- Upright owl face of a classroom robot. It holds two modules, and each pupil redraws its outline.
- Heights count from the top of the base plate, sideways sizes from the centre line.
- Base: 3 thick, with two slots 18.3 × 3.2 centred 14 to each side. The floor is 39 below its top.
- Distance sensor: two round cans, 16 in diameter, 26.5 apart, at height 102, pushed in from behind.
- LED block: 32 square, centred at height 23, fitted the same way.
- Storage lid at height 170.
- Include a small spare piece that a pupil can break off by hand.
- Knocks of 10 N on the head, front to back. The free robot tips at about 1 N.
- Dry classroom; 200 a year, each different.

Every face differs, so it has to come straight from a drawing: laser-cut 3 mm MDF, with no tool.

Two 18 mm legs drop through the base's slots and are glued. A 0.6 mm heel on each side of a leg seats on the base and sets the height. The legs end 20 below the base's top, well clear of the floor.

The eye holes are 16.4 and the chest window 32.4 square, which leaves 0.4 mm for glue. At 57 wide, the plate keeps 7 mm of wood outside each eye and 12.3 mm on each side of the window.

Those two side bars are the weak section. With the base held, 5 N at the eyes gives 5 × 95/36.9 = 13 MPa, which is fine; 10 N gives 26, above the roughly 23 MPa of thin MDF. I accept that, because the free robot tips first.

The spare is a 50 × 8 strip beside the head, held by one 1.2 mm bridge that snaps under 1 N.

CAD program (CadQuery, mm):

```python
"""Face plate."""

import cadquery as cq

SHEET = 3
MODULE_PLAY = 0.4
FACE_W = 57  # with the base held, the plate bears 5 N at the eyes; standing free, the robot gives way first
HEM = 2  # lower edge of the torso
LEG_W, LEG_GAP, LEG_DROP = 18, 10, 20
HEEL = 0.6  # step on each side of a leg, which seats on the base
TOE_X, TOE_NOTCH, TOE_R = 10.3, 3.5, 0.6
CHEST_Z = 23
SHOULDER_Z, CHIN_Z, NECK_W, CHIN_R = 57, 62, 26.5, 3
MOUTH_Z, MOUTH_W, MOUTH_H = 68.4, 20.5, 4
NOSE_Z, NOSE_D = 82.6, 12.5
EYE_Z, EYE_PITCH = 102, 26.5
TEMPLE_Z, CROWN_Z, CROWN_W, EAR_Z, EAR_SPAN = 104, 115.3, 38, 128.6, 39.6
CORNER_R = 1
EAR_R = 0.4
ARM_L, ARM_W, ARM_GAP = 50, 8, 0.4  # break-off strip beside the head, one cut away from it
BRIDGE_Z, BRIDGE_L = 84.7, 1.2  # the one bridge that holds it; under 1 N at the strip's end snaps it off
STUB_Z, STUB = 87, 0.3  # stumps of like bridges, on the right edge of the head and in the nose
SEAM_X = -(FACE_W + ARM_GAP) / 2
CAN_D = 16
MATRIX = 32
SIDES = (-1, 1)
LEG_X = (LEG_GAP + LEG_W) / 2

half = FACE_W / 2

leg = (
    cq.Workplane("XY")
    .moveTo(LEG_X, -LEG_DROP / 2)
    .rect(LEG_W, LEG_DROP)
    .extrude(SHEET)
    .edges("|Z")
    .edges("<Y")
    .fillet(TOE_R)
)

mouth = (
    cq.Workplane("XY")
    .moveTo(0, MOUTH_Z)
    .rect(MOUTH_W, MOUTH_H)
    .extrude(SHEET)
    .edges("|Z")
    .fillet(CORNER_R)
)

# right half of the outline
plate = (
    cq.Workplane("XY")
    .moveTo(0, HEM)
    .lineTo(half, HEM)
    .lineTo(half, SHOULDER_Z)
    .lineTo(NECK_W / 2, SHOULDER_Z)
    .lineTo(NECK_W / 2, CHIN_Z)
    .lineTo(half, CHIN_Z)
    .lineTo(half, TEMPLE_Z)
    .tangentArcPoint((EAR_SPAN / 2, EAR_Z), relative=False)
    .lineTo(CROWN_W / 2, CROWN_Z)
    .lineTo(0, CROWN_Z)
    .close()
    .extrude(SHEET)
)
plate = (
    plate.edges("|Z")
    .edges(cq.selectors.NearestToPointSelector((half, CHIN_Z, SHEET / 2)))
    .fillet(CHIN_R)
)
plate = (
    plate.edges("|Z")
    .filter(lambda e: min(abs(e.Center().x - NECK_W / 2), abs(e.Center().x - CROWN_W / 2)) < 0.01)
    .fillet(CORNER_R)
)
plate = plate.edges("|Z").edges(">Y").fillet(EAR_R)
plate = (
    plate.moveTo(LEG_X, HEM / 2)
    .rect(LEG_W + 2 * HEEL, HEM)
    .extrude(SHEET)
    .union(leg)
    .moveTo(TOE_X, TOE_NOTCH / 2 - LEG_DROP)
    .rect(TOE_NOTCH, TOE_NOTCH)
    .cutBlind(SHEET)
    .mirror("YZ", union=True)
)

# arm strip and its bridge
arm = (
    cq.Workplane("XY")
    .moveTo(-half - ARM_GAP - ARM_W / 2, SHOULDER_Z + ARM_L / 2)
    .rect(ARM_W, ARM_L)
    .extrude(SHEET)
    .moveTo(SEAM_X, BRIDGE_Z)
    .rect(ARM_GAP, BRIDGE_L)
    .extrude(SHEET)
)

# face openings and stumps
result = (
    plate.union(arm)
    .pushPoints([(side * EYE_PITCH / 2, EYE_Z) for side in SIDES])
    .circle((CAN_D + MODULE_PLAY) / 2)
    .cutBlind(SHEET)
    .moveTo(0, NOSE_Z)
    .circle(NOSE_D / 2)
    .cutBlind(SHEET)
    .moveTo(half, STUB_Z)
    .rect(2 * STUB, BRIDGE_L)
    .extrude(SHEET)
    .moveTo(0, NOSE_Z - NOSE_D / 2)
    .rect(BRIDGE_L, 2 * STUB)
    .extrude(SHEET)
    .cut(mouth)
    .moveTo(0, CHEST_Z)
    .rect(MATRIX + MODULE_PLAY, MATRIX + MODULE_PLAY)
    .cutBlind(SHEET)
)
```
